- Lower skin of a short pump room in a flooded, round hull 1,000 mm across.
- Measured from the room's front joint line, with angles from the keel.
- It lies on two frames centred at 9.5 and 300.5 mm. Each is 19 mm thick and 990.5 mm across, with flat sides 484 mm from the centre, and has M5 threads at 25° and 72° on both sides.
- Neighbouring skins meet it at 0 and 310 mm. The top cover's edges lie at 102.35° on both sides.
- The room must flood and drain through this skin.
- It goes on and off from below, without being sprung open.
- Flush outside; seawater to 1,000 m, equal pressure on both faces.
- Six needed yearly.

With equal pressure on both faces the skin only has to keep its shape, so 4.76 mm marine sheet is enough. It also leaves metal under a countersunk M5 head, whose countersink is 2.85 mm deep. The curve is a plain cylinder: the sheet is laser-cut flat and rolled.

The panel wraps 102° up each side, past the hull's widest line. Its mouth is 495.24 × sin 102° = 484.4 mm from the centre, and the frames' flats are at 484. It therefore slides up with 0.4 mm a side.

It is 307 mm long, which leaves half of a 3 mm seam at each end. Eight M5 screws hold it.

Six slots of 120 × 18 mm, at 27°, 31° and 35° on both sides, flood and drain the room. Up to 4 litres stay below their lower edges.

The model, in build123d:

```python
"""Pump belly."""

import math
from build123d import *

HULL_R = 500
SKIN = 4.76
SEAM = 3
BOW_JOINT, BAY_FRONT, BAY_BACK, MID_JOINT, BATTERY_FRONT, BATTERY_BACK, TAIL_JOINT = 1600, 2290, 4320, 4630, 5320, 6970, 7660
LONG_SEAM = 102
BAY_COVERS = [BAY_FRONT + k * round((BAY_BACK - BAY_FRONT) / 3, 2) for k in range(3)]  # ring seams over the bay, evenly spaced
BELLY_SCREWS = (25, 72)
COVER_SCREWS = (112, 155)
SIDE_SCREWS = (66, 76)
VENT_L, VENT_W, VENT_ANGLES = 120, 18, (27, 31, 35)
PUMP_VENTS = 4455
PLATE = 19.05
ARCHES = (BAY_FRONT + PLATE, *[y + step for y in BAY_COVERS[1:] for step in (0, PLATE)], BAY_BACK)  # after faces
RINGS = (BOW_JOINT + PLATE, MID_JOINT + PLATE, BATTERY_FRONT, BATTERY_FRONT + PLATE, BATTERY_BACK, BATTERY_BACK + PLATE, TAIL_JOINT)
SIDE_EDGE = 44.6
METRIC = {3: (0.5, 3.4, 5.5, 2.5, 6.5), 4: (0.7, 4.5, 7, 3, 8), 5: (0.8, 5.5, 8.5, 4, 10), 6: (1, 6.6, 10, 5, 11), 8: (1.25, 9, 13, 6, 15), 10: (1.5, 11, 16, 8, 18), 12: (1.75, 13.5, 18, 10, 20), 16: (2, 17.5, 24, 14, 26)}
SUNK_HEAD = 2.24
CUT = Mode.SUBTRACT


def sin(angle):
    return math.sin(math.radians(angle))


def cos(angle):
    return math.cos(math.radians(angle))


def aim(at, out, across=None):
    return Location(Plane(at, x_dir=across, z_dir=out))


def way(angle):
    """Outward from the hull's axis."""
    return Vector(-sin(angle), 0, -cos(angle))


def on_hull(y, angle, r=HULL_R):
    return aim(way(angle) * r + Vector(0, y, 0), way(angle), (0, 1, 0))


def pairs(values):
    return [side * v for v in values for side in (1, -1)]


def bore(places, outline):
    tool = Solid.revolve(Face(Wire.make_polygon([(r, 0, z) for r, z in outline])), 360, Axis.Z)
    if places:
        with Locations(*places):
            add(tool, mode=CUT)


def clear(places, size, depth, sunk=False, seat=0):
    """A screw's clearance hole: plain, countersunk, or counterbored to the depth of seat."""
    d, head = METRIC[size][1], SUNK_HEAD * size
    mouth = [(head / 2 + 1, 1), (d / 2, (d - head) / 2)] if sunk else [(METRIC[size][4] / 2, 1), (METRIC[size][4] / 2, -seat), (d / 2, -seat)] if seat else [(d / 2, 1)]
    bore(places, [(0, 1), *mouth, (d / 2, -depth - 1), (0, -depth - 1)])


def wedge(start, end, r=2 * HULL_R):
    """The corners of a sector of the hull's section."""
    return [(0, 0), *[(-r * sin(a), -r * cos(a)) for a in (start + (end - start) * k / 4 for k in range(5))]][::1 if start > end else -1]


def roll(front, back, start, end, outer=HULL_R, wall=SKIN):
    with BuildSketch(Plane.XZ.offset(-front)) as section:
        Circle(outer)
        Circle(outer - wall, mode=CUT)
        Polygon(*wedge(start, end), align=None, mode=Mode.INTERSECT)
    return extrude(section.sketch, front - back)


def cut_vents(stations, angles):
    with BuildSketch(*[on_hull(y, a) for y in stations for a in angles]) as slots:
        Rectangle(VENT_L, VENT_W)
    extrude(slots.sketch, 3 * SKIN, both=True, mode=CUT)


COVER = (LONG_SEAM + 0.35, 360 - LONG_SEAM - 0.35)
PANELS = {  # front, back, angles, after faces of the frames that it is screwed to, angles of its screws
    "Fore belly": (BOW_JOINT, BAY_FRONT, (-LONG_SEAM, LONG_SEAM), (RINGS[0], BAY_FRONT), pairs(BELLY_SCREWS)),
    "Bay side": (BAY_FRONT, BAY_BACK, (SIDE_EDGE, LONG_SEAM), (*ARCHES[:2], *ARCHES[4:]), SIDE_SCREWS),
    "Pump belly": (BAY_BACK, MID_JOINT, (-LONG_SEAM, LONG_SEAM), (BAY_BACK + PLATE, MID_JOINT), pairs(BELLY_SCREWS)),
    "Sonar belly": (MID_JOINT, BATTERY_FRONT, (-LONG_SEAM, LONG_SEAM), RINGS[1:3], pairs(BELLY_SCREWS)),
    "Battery belly": (BATTERY_FRONT, BATTERY_BACK, (-LONG_SEAM, LONG_SEAM), RINGS[3:5], pairs(BELLY_SCREWS)),
    "Aft belly": (BATTERY_BACK, TAIL_JOINT, (-LONG_SEAM, LONG_SEAM), RINGS[5:7], pairs(BELLY_SCREWS)),
    "Fore cover": (BOW_JOINT, BAY_FRONT, COVER, (RINGS[0], BAY_FRONT), pairs(COVER_SCREWS)),
    "Bay cover": (*BAY_COVERS[:2], COVER, ARCHES[:2], pairs(COVER_SCREWS)),
    "Middle cover": (BAY_COVERS[2], MID_JOINT, COVER, (*ARCHES[4:], MID_JOINT), pairs(COVER_SCREWS)),
    "Sonar cover": (MID_JOINT, BATTERY_FRONT, COVER, RINGS[1:3], pairs(COVER_SCREWS)),
    "Aft cover": (BATTERY_FRONT, TAIL_JOINT, COVER, (RINGS[3], RINGS[5], RINGS[6]), pairs(COVER_SCREWS)),
}


def panel_screws(name):
    front, _, _, frames, angles = PANELS[name]
    return [on_hull(y - PLATE / 2 - front, a) for y in frames for a in angles]


def panel(name, side=0):
    front, back, angles = PANELS[name][:3]
    roll(SEAM / 2, back - front - SEAM / 2, *[0 if side * a > 0 else a for a in angles])
    clear([place for place in panel_screws(name) if side * place.position.X >= 0], 5, SKIN, sunk=True)


with BuildPart() as skin:
    panel("Pump belly")
    cut_vents([PUMP_VENTS - BAY_BACK], pairs(VENT_ANGLES))

result = skin.part
```
